Two flanking plates carry a 33 kg underwater vehicle; one drawing must serve both sides, 60 a year. Datum: y aft from midships, z up from the floor, in mm.
- M5, four on a 28 circle, the first straight aft, round a 5 mm pilot: (-318, 272), (-315, 25.5), (304, 131; turned 27°).
- M5, four at 25 × 16 round a 5 mm pilot: (153, 30.5), (155, 231), (-11, 167).
- M6, four at 29 × 15: (-141, 245), (232, 245).
- Single M5: (-267, 174), (-116, 220), (-78, 28), (-32, 28); also z = 11 and 32 at y = -265 and -99.
- Skid, M6: z = 11, five from y = -250 at 124 pitch.
- Float: its flank stands 2 mm inside the plate, from y = -287 to 343 and from z = 259 up past the plate's top.

Water must flow through sideways, and hands must reach the plugs inside and lift by the top. Each plate takes 500 N of lift and a 1,000 N sideways knock on its bottom edge. Sea water.

The fixings spread over some 650 by 275 mm, so this is a plate with large openings. I take 12 mm 6061-T6, black anodised. The laser blanks it with stock all round, and the mill drills and profiles it, because the rims need rounding anyway.

Of the five windows, the three lower ones let water and hands through; the two along the top leave rails to grip. With a plain float flank 2 mm behind them, fingers go in only 14 mm and can't grip these rails. I therefore ask the float's designer for a pocket behind each top window, 20 mm deep, 110 mm long (y = -215 to -105 and 175 to 285) and open from the float's base up to z = 323. That leaves fingers 22 mm behind the rail; the rails serve as grips only with these pockets. Both flanks together lose 4 × 20 × 110 × 64 mm³, or 0.56 litres, of foam, for which the vehicle is trimmed anew. The outer edges are rounded 3 mm and the windows' 1 mm, on both faces, so the plate fits either side.

The bottom rail is 42 mm high under the front of the long forward window and 36 mm behind. A 1,000 N knock in the middle of 280 mm bends it with 70,000 N mm. At the skid hole there, (42 − 6.6) × 12² / 6 = 850 mm³ remain, which gives 82 MPa against 276.

Holes that no screw head covers are broken 0.3 mm on both faces. A 10 mm hole low at the stern takes a tow line.

The model, in FreeCAD:

```python
"""Side plate, drawn flat: x is the brief's y (aft), y is its z (up), and z runs through the thickness."""

import math
import FreeCAD as App
import Part
from FreeCAD import Vector

UP = Vector(0, 0, 1)
EDGE_BREAK = 0.3  # on cut edges that a hand meets
CLEAR = {2: 2.4, 3: 3.4, 4: 4.5, 5: 5.5, 6: 6.6, 8: 9}  # ISO 273 medium


def circle_of(radius, count, first=0):
    return [(radius * math.cos(a), radius * math.sin(a)) for a in (math.radians(first + k * 360 / count) for k in range(count))]


def grid_of(across, high):
    return [(u * across / 2, v * high / 2) for u in (1, -1) for v in (1, -1)]


def around(centre, spots):
    return [(centre[0] + u, centre[1] + v) for u, v in spots]


PLATE_T = 12
PLATE_EDGE = 3
WINDOW_EDGE = 1
PLATE_TOP, SILL, LINTEL, GRIP_LOW, GRIP_HIGH = 323, 42, 225, 263, 298
PLATE_OUTLINE = [(-347.5, 283, 21.5), (-261, PLATE_TOP, 200), (-94, PLATE_TOP, 35), (26, 200, 98), (146, PLATE_TOP, 35), (331, PLATE_TOP, 42),
                 (328, 138, 60), (263, 0, 25), (-275, 0, 150), (-361, 7, 21.5), (-264, 119, 85)]
PLATE_WINDOWS = [
    [(-282, GRIP_LOW, 12), (-273, 287, 12), (-225, GRIP_HIGH, 120), (-97, GRIP_HIGH, 12), (-62, GRIP_LOW, 14)],
    [(120, GRIP_LOW, 13), (158, GRIP_HIGH, 12), (303, GRIP_HIGH, 13), (303, GRIP_LOW, 13)],
    [(-275, SILL, 13), (-232, 128, 125), (-268, LINTEL, 13), (-133, LINTEL, 8), (-127, 208, 10), (-105, 208, 10), (-100, LINTEL, 8), (-43, LINTEL, 10),
     (-31, 184, 15), (-40, 156, 18), (5, 125, 55), (7, 72, 40), (-6, 36, 22), (-88, 36, 10), (-97, SILL, 10)],
    [(-14, 209, 8), (50, 203, 120), (95, LINTEL, 20), (124, LINTEL, 10), (134, 215, 10), (176, 215, 10), (186, LINTEL, 10), (225, LINTEL, 10), (236, 112, 30),
     (261, 74, 12), (247, SILL, 10), (186, SILL, 10), (176, 48, 10), (132, 48, 10), (122, SILL, 10), (35, SILL, 9), (34, 112, 80), (8, 150, 20), (16, 173, 20)],
    [(243, 226, 10), (296, 237, 16), (292, 150, 40), (279, 118, 10), (255, 118, 10)]]
UPPER_BOW, LOWER_BOW, STERN_BAR = (-318, 272), (-315, 25.5), (304, 131)
LOWER_BAR, UPPER_BAR, MIDDLE_BAR = (153, 30.5), (155, 231), (-11, 167)
CROSS_BARS = [(UPPER_BOW, 0), (LOWER_BOW, 0), (STERN_BAR, 27)]  # with the turn of their flanges
THRUSTER_BARS = [LOWER_BAR, UPPER_BAR, MIDDLE_BAR]
PILOT_HOLE = 5
ROUND_FLANGE_SCREWS = 14  # radius of their circle
SQUARE_FLANGE_SCREWS = grid_of(25, 16)
CAMERA_POST_AT, CAMERA_BAR_AT = (-267, 174), (-116, 220)
SKID_HOLES = [(-250 + 124 * k, 11) for k in range(5)]
SPARE_HOLES, TOW_HOLE, TOW_HOLE_D = [(-65, 245), (26, 36)], (226, 18), 10
BEAM_Y = (-141, 232)
BEAM_Z = 245
BEAM_SCREWS = grid_of(29, 15)
BALLAST_Y = (-265, -99)
BALLAST_Z = 21.5
BALLAST_SCREWS = [(0, 10.5), (0, -10.5)]
CAN_AT = (-50, 89)
FOOT_SCREWS = [(-28, -61), (18, -61)]
FLANGE_SCREW_SPOTS = [spot for bar, turn in CROSS_BARS for spot in around(bar, circle_of(ROUND_FLANGE_SCREWS, 4, turn))]
FRAME_SCREW_SPOTS = [*FLANGE_SCREW_SPOTS, *[spot for bar in THRUSTER_BARS for spot in around(bar, SQUARE_FLANGE_SCREWS)], CAMERA_POST_AT, CAMERA_BAR_AT,
                     *around(CAN_AT, FOOT_SCREWS)]
BLOCK_SCREW_SPOTS = [spot for y in BALLAST_Y for spot in around((y, BALLAST_Z), BALLAST_SCREWS)]
BEAM_SCREW_SPOTS = [spot for y in BEAM_Y for spot in around((y, BEAM_Z), BEAM_SCREWS)]
OPEN_HOLES = {PILOT_HOLE: [bar for bar, _ in CROSS_BARS] + THRUSTER_BARS, CLEAR[6]: SKID_HOLES + SPARE_HOLES, TOW_HOLE_D: [TOW_HOLE]}  # no screw head covers these


def outline(corners):
    """The face inside the corners, rounded as they say."""
    points = [Vector(u, v, 0) for u, v, _ in corners]
    arcs = []
    for k, (_, _, radius) in enumerate(corners):
        corner = points[k]
        back = (points[k - 1] - corner).normalize()
        ahead = (points[(k + 1) % len(points)] - corner).normalize()
        inward = (back + ahead).normalize()
        half = back.getAngle(ahead) / 2
        reach = radius / math.tan(half)
        middle = corner + inward * (radius / math.sin(half) - radius)
        arcs.append((corner + back * reach, middle, corner + ahead * reach))
    edges = []
    for k, (start, middle, end) in enumerate(arcs):
        edges.append(Part.Arc(start, middle, end).toShape())
        edges.append(Part.LineSegment(end, arcs[(k + 1) % len(arcs)][0]).toShape())
    return Part.Face(Part.Wire(edges))


def flat_edges(shape):
    return [e for e in shape.Edges if e.BoundBox.ZLength < 0.01]


def midpoint(edge):
    return edge.valueAt((edge.FirstParameter + edge.LastParameter) / 2)


def cut_holes(shape, cutter, spots):
    return shape.cut([cutter.translated(Vector(x, y, 0)) for x, y in spots])


def drill(shape, spots, d, depth):
    """Plain holes from each spot."""
    return cut_holes(shape, Part.makeCylinder(d / 2, depth), spots)


def drill_broken(shape, spots, d, depth):
    """Through holes with both mouths broken."""
    mouth = d / 2 + EDGE_BREAK
    bore = Part.makeCylinder(d / 2, depth - 2 * EDGE_BREAK, Vector(0, 0, EDGE_BREAK))
    low = Part.makeCone(mouth, d / 2, EDGE_BREAK)
    high = Part.makeCone(d / 2, mouth, EDGE_BREAK, Vector(0, 0, depth - EDGE_BREAK))
    return cut_holes(shape, bore.multiFuse([low, high]), spots)


plate = outline(PLATE_OUTLINE).extrude(UP * PLATE_T)
plate = plate.makeFillet(PLATE_EDGE, flat_edges(plate))
for window in PLATE_WINDOWS:
    opening = outline(window).extrude(UP * PLATE_T)
    plate = plate.cut(opening)
    rim = [e for e in flat_edges(plate) if opening.isInside(midpoint(e), 1e-4, True)]
    plate = plate.makeFillet(WINDOW_EDGE, rim)
plate = drill(plate, FRAME_SCREW_SPOTS + BLOCK_SCREW_SPOTS, CLEAR[5], PLATE_T)
plate = drill(plate, BEAM_SCREW_SPOTS, CLEAR[6], PLATE_T)
for d, spots in OPEN_HOLES.items():
    plate = drill_broken(plate, spots, d, PLATE_T)

result = plate
Part.show(result)
```
